A keyboard of up to 460 × 145 × 35 mm lies in this part, which turns a quarter turn anticlockwise on a rack drawer so that its left long side comes to face the typist. Taking the pivot axis and the part's underside as datum, an M4 clinch stud points down on the axis, the part's middle must lie 10 mm right and 105 mm behind, and 10 mm rubber stops reaching 8.5 mm up meet its long sides 260 mm behind the axis, at 85 mm right when stowed and 65 mm left when turned. Two sprung 4.5 mm balls in the drawer, 42 mm left and behind and 42 mm right and in front, must click into it in both positions; a fixed roof is 40.6 mm up, the load is 100 N on pads stuck underneath, and the keyboard's lead leaves on the right and is tied there beside the axis. Yearly need: 3,000, for indoor cabinets.

The stops fix the width at 150 mm. In 1.5 mm DC01 steel that leaves 147 mm inside, and a length of 465 mm leaves 462 mm, so the largest keyboard fits.

The outline has sloping ends and few holes, so it is laser cut, then bent and powder coated. The stud's hole is reamed, because a clinch stud needs it to size.

The typist's side is a lip only 10 mm high, just above the 8.5 mm stop. The back wall is 34 mm high, 6.6 mm under the roof. The ends slope between the two.

Two balls in two positions need four seats, at 42 mm each way from the axis. Each is countersunk at 90° to 3.4 mm, so a ball enters 0.77 mm. The seats stay free of paint.

Three notches, 40 × 20 mm, let the lead out of the back wall near wherever it leaves the keyboard. Two slots beside the axis take its tie.

The model, in FreeCAD:

```python
"""Keyboard tray. The origin lies on the pivot, under the floor."""

import FreeCAD as App
import Part
from FreeCAD import Vector

T = 1.5
BEND_R = 1.5  # inside
RELIEF = 3.9  # notch where two bends meet, from the outer faces
CORNER_GAP = 0.5  # between the flanges of a box corner
CORNER_R = 2  # corners that hands meet
M4 = 4
TIE_L, TIE_W, TIE_PITCH = 5, 2, 5  # pair of slots for a cable tie round the keyboard's lead
TRAY_W, TRAY_L, TRAY_H = 150, 465, 34  # for keyboards to 460 x 145 x 35
TRAY_X = 115
LIP_H, LIP_FLAT, WEDGE_FLAT = 10, 3, 35
NOTCH_W, NOTCH_H, NOTCH_R, NOTCH_PITCH = 40, 20, 15, 165  # three cable notches in the back wall
PIVOT_X = 105
TRAY_MIDDLE = (TRAY_X - PIVOT_X, PIVOT_X)  # from the pivot: centres the turned tray on the drawer
DETENT = 42  # from the pivot, both ways
SEAT_D, SEAT_HOLE = 3.4, 2  # countersunk at 90 degrees
TRAY_TIE_Z = 16
SEATS = [(x, y) for x in (-DETENT, DETENT) for y in (-DETENT, DETENT)]


def block(width, length, height, x=0, y=0, z=0):
    """A box that stands on z, centred on x and y."""
    return Part.makeBox(width, length, height, Vector(x - width / 2, y - length / 2, z))


def round_bottom(box, radius):
    """The box with its four bottom edges rounded."""
    bottom = box.BoundBox.ZMin
    edges = [edge for edge in box.Edges if abs(edge.CenterOfMass.z - bottom) < 0.001]
    return box.makeFillet(radius, edges)


def pan(width, length, height):
    """A floor with four flanges bent up; the end flanges cover the side flanges."""
    corners = [(i, j) for i in (-0.5, 0.5) for j in (-0.5, 0.5)]
    reliefs = [
        block(RELIEF, RELIEF, RELIEF, i * (width - RELIEF), j * (length - RELIEF))
        for i, j in corners
    ]
    gaps = [
        block(T, CORNER_GAP, height, i * (width - T), j * (length - 2 * T - CORNER_GAP))
        for i, j in corners
    ]
    outside = round_bottom(block(width, length, height), BEND_R + T)
    inside = round_bottom(block(width - 2 * T, length - 2 * T, height - T, z=T), BEND_R)
    return outside.cut(inside).cut(reliefs).cut(gaps).removeSplitter()


def sheet_corners(part, height):
    """The short edges across the sheet's thickness."""
    return [
        edge
        for edge in part.Edges
        if abs(edge.Length - T) < 0.001 and abs(edge.CenterOfMass.z - height) < T
    ]


def tie_slot(x, y, z):
    """An upright slot through the sheet behind x."""
    r, h = TIE_W / 2, (TIE_L - TIE_W) / 2
    a, b = Vector(x, y - r, z - h), Vector(x, y - r, z + h)
    c, d = Vector(x, y + r, z + h), Vector(x, y + r, z - h)
    outline = Part.Wire(
        [
            Part.LineSegment(a, b).toShape(),
            Part.Arc(b, Vector(x, y, z + TIE_L / 2), c).toShape(),
            Part.LineSegment(c, d).toShape(),
            Part.Arc(d, Vector(x, y, z - TIE_L / 2), a).toShape(),
        ]
    )
    return Part.Face(outline).extrude(Vector(-T, 0, 0))


lip, wall = TRAY_MIDDLE[0] - TRAY_W / 2, TRAY_MIDDLE[0] + TRAY_W / 2

# the ends fall from the back wall to the low lip
profile = [(lip, LIP_H), (lip + LIP_FLAT, LIP_H), (wall - WEDGE_FLAT, TRAY_H), (lip, TRAY_H)]
outline = Part.makePolygon([Vector(x, -TRAY_L, z) for x, z in profile + profile[:1]])
wedge = Part.Face(outline).extrude(Vector(0, 2 * TRAY_L, 0))

notches = []
for i in (-1, 0, 1):
    y = TRAY_MIDDLE[1] + i * NOTCH_PITCH
    notch = block(T, NOTCH_W, 2 * NOTCH_H, wall - T / 2, y, TRAY_H - NOTCH_H)
    across = [edge for edge in notch.Edges if abs(edge.Length - T) < 0.001]
    notches.append(notch.makeFillet(NOTCH_R, across))

tray = pan(TRAY_W, TRAY_L, TRAY_H).translated(Vector(*TRAY_MIDDLE, 0)).cut(wedge).cut(notches)
for height in (LIP_H, TRAY_H):
    tray = tray.makeFillet(CORNER_R, sheet_corners(tray, height))

tray = tray.cut([tie_slot(wall, y, TRAY_TIE_Z) for y in (-TIE_PITCH / 2, TIE_PITCH / 2)])

holes = [Part.makeCylinder(M4 / 2, T)]
for x, y in SEATS:
    seat = Vector(x, y, 0)
    holes.append(Part.makeCylinder(SEAT_HOLE / 2, T, seat))
    holes.append(Part.makeCone(SEAT_D / 2, SEAT_HOLE / 2, (SEAT_D - SEAT_HOLE) / 2, seat))
tray = tray.cut(holes)

result = tray
Part.show(result)
```
